A motor's rotor drives a planetary stage through this shaft. Zero is the rear face of the rear bearing; heights in mm run forwards. The bearings are 6x12x4, from 0, and 6x10x3, from 6.3 to 9.3, with inner rings 7.9 and 7.3 across. Both are held in a fixed bore and preloaded apart. The rotor, an aluminium cup, bears on the rear inner ring; its hub is 8.5 across and reaches back to −4.5, and its bore will follow your shaft. Three planets (module 0.4, 27 teeth, 20°, thinned by 0.018) lie 9 from the axis, between 11 and 16, and can float 0.5 rearwards. The stage needs an 18-tooth sun. Another gear's end comes as close as 17. Expect 0.75 N m at 2,500 rpm and 2.3 N m at peak. 1,500 a year.

Sun and rotor shaft are one piece, which saves a joint. The teeth need a hard skin, so it is 16MnCr5, turned, hobbed and case hardened, then ground on journal and rotor seat.

The sun's tips are 8 mm across, wider than the 6 mm journal, so both bearings go on from the rotor end. A 7 mm collar, 1.2 mm long, stands between teeth and front bearing, because the teeth themselves would reach past the bearing's inner ring. The teeth run from 10.5 to 16.3 mm, which covers the planets in every floating position and stays 0.7 mm clear of the next gear.

At the rotor end a 5.52 mm seat has two flats, 4.02 mm apart, pressed into the cup. The flats carry the torque, so aluminium needn't hold by friction alone. Even taken as a 4 mm round, the seat sees 16 × 2.3 / (π × 0.004³) = 183 MPa at peak.

The model, in CadQuery:

```python
"""First sun shaft. Here z = 0 is its rotor end, 4.4 behind the rear bearing's rear face; z runs forwards."""

import math
import cadquery as cq

LEAD_IN = 0.3
PRESS = 0.02
COVER_H = 8.5
HOUSING_H = 19
HOUSING_FLOOR = 5.8
ROTOR_GAP = 0.5
TUBE_TOP = -2.1
SUN_TEETH = 18
PRESSURE_ANGLE = 20
FIRST_MODULE, FIRST_THINNING = 0.4, 0.018
SUN_SEAT_D, SUN_FLATS, SUN_SEAT_H, SUN_COLLAR_D, SUN_COLLAR_H, FIRST_SUN_FACE = 5.5, 4, 4.4, 7, 1.2, 5.8
FRONT_BEARING_H, FRONT_BEARING_FLANGE_H = 3, 0.6  # MF106
REAR_BEARING_BORE = 6  # MR126
ROTOR_DISC_H = 1.5
ROTOR_COLLAR_H = 0.4
ROTOR_COLLAR_TOP = ROTOR_DISC_H + ROTOR_COLLAR_H
HOUSING_Z = COVER_H
FRAME_Z = HOUSING_Z + HOUSING_H
ROTOR_Z = HOUSING_Z + HOUSING_FLOOR + ROTOR_GAP
REAR_BEARING_Z = ROTOR_Z + ROTOR_COLLAR_TOP
FRONT_BEARING_Z = FRAME_Z + TUBE_TOP + FRONT_BEARING_FLANGE_H - FRONT_BEARING_H
SUN_SHAFT_Z = REAR_BEARING_Z - SUN_SEAT_H
SUN_JOURNAL_TOP = FRONT_BEARING_Z + FRONT_BEARING_H - SUN_SHAFT_Z
FIRST_SUN_FROM = SUN_JOURNAL_TOP + SUN_COLLAR_H


def polar(radius, angle):
    return radius * math.cos(math.radians(angle)), radius * math.sin(math.radians(angle))


def tip_r(module, teeth):
    return module * (teeth / 2 + 1)


FIRST_SUN_R, SUN_SHAFT_H = tip_r(FIRST_MODULE, SUN_TEETH), FIRST_SUN_FROM + FIRST_SUN_FACE
SUN_SEAT_R, SUN_FLAT_AT = (SUN_SEAT_D + PRESS) / 2, (SUN_FLATS + PRESS) / 2
SUN_SHAFT_PROFILE = [
    (0, 0),
    (SUN_SEAT_R - LEAD_IN, 0),
    (SUN_SEAT_R, LEAD_IN),
    (SUN_SEAT_R, SUN_SEAT_H),
    (REAR_BEARING_BORE / 2, SUN_SEAT_H),
    (REAR_BEARING_BORE / 2, SUN_JOURNAL_TOP),
    (SUN_COLLAR_D / 2, SUN_JOURNAL_TOP),
    (SUN_COLLAR_D / 2, FIRST_SUN_FROM),
    (FIRST_SUN_R, FIRST_SUN_FROM),
    (FIRST_SUN_R, SUN_SHAFT_H - LEAD_IN),
    (FIRST_SUN_R - LEAD_IN, SUN_SHAFT_H),
    (0, SUN_SHAFT_H),
]


def tooth_flank(module, teeth, thinning, root, tip):
    """(radius, degrees from the tooth's middle) along an involute flank; below the base circle it is radial."""
    pressure = math.radians(PRESSURE_ANGLE)
    base = module * teeth / 2 * math.cos(pressure)

    def involute(angle):
        return math.tan(angle) - angle

    def half(r):
        return math.degrees((math.pi / 2 - thinning / module) / teeth + involute(pressure) - involute(math.acos(min(base / r, 1))))

    return [(r, half(r)) for r in (root, base, (base + tip) / 2, tip)]


def toothed(teeth, flank, dip=0):
    """The outline of a wheel with a tooth on +x; the round floor of each gap dips below the flanks."""
    (root, root_half), (tip, _), pitch = flank[0], flank[-1], 360 / teeth
    outline = cq.Workplane("XY").moveTo(*polar(root, -root_half))
    for k in range(teeth):
        middle = k * pitch
        falling, rising = ([polar(r, middle + side * half) for r, half in flank] for side in (1, -1))
        outline = (
            outline.lineTo(*rising[1])
            .threePointArc(rising[2], rising[3])
            .threePointArc(polar(tip, middle), falling[3])
            .threePointArc(falling[2], falling[1])
            .lineTo(*falling[0])
            .threePointArc(polar(root - dip, middle + pitch / 2), polar(root, middle + pitch - root_half))
        )
    return outline.close()


def gear_outline(module, teeth, thinning):
    """Hobbed teeth, drawn a little past the blank, which gives the tips."""
    return toothed(teeth, tooth_flank(module, teeth, thinning, module * (teeth / 2 - 1.05), tip_r(module, teeth) + 0.05), 0.2 * module)


gear = gear_outline(FIRST_MODULE, SUN_TEETH, FIRST_THINNING).extrude(2 * SUN_SHAFT_H, both=True)
flat_centre = SUN_FLAT_AT + SUN_SEAT_D / 2
flats = (
    cq.Workplane("XY")
    .pushPoints([(flat_centre, 0), (-flat_centre, 0)])
    .rect(SUN_SEAT_D, SUN_SEAT_D)
    .extrude(SUN_SEAT_H)
)

result = (
    cq.Workplane("XZ")
    .polyline(SUN_SHAFT_PROFILE)
    .close()
    .revolve(360, (0, 0), (0, 1))
    .intersect(gear)
    .cut(flats)
)
```
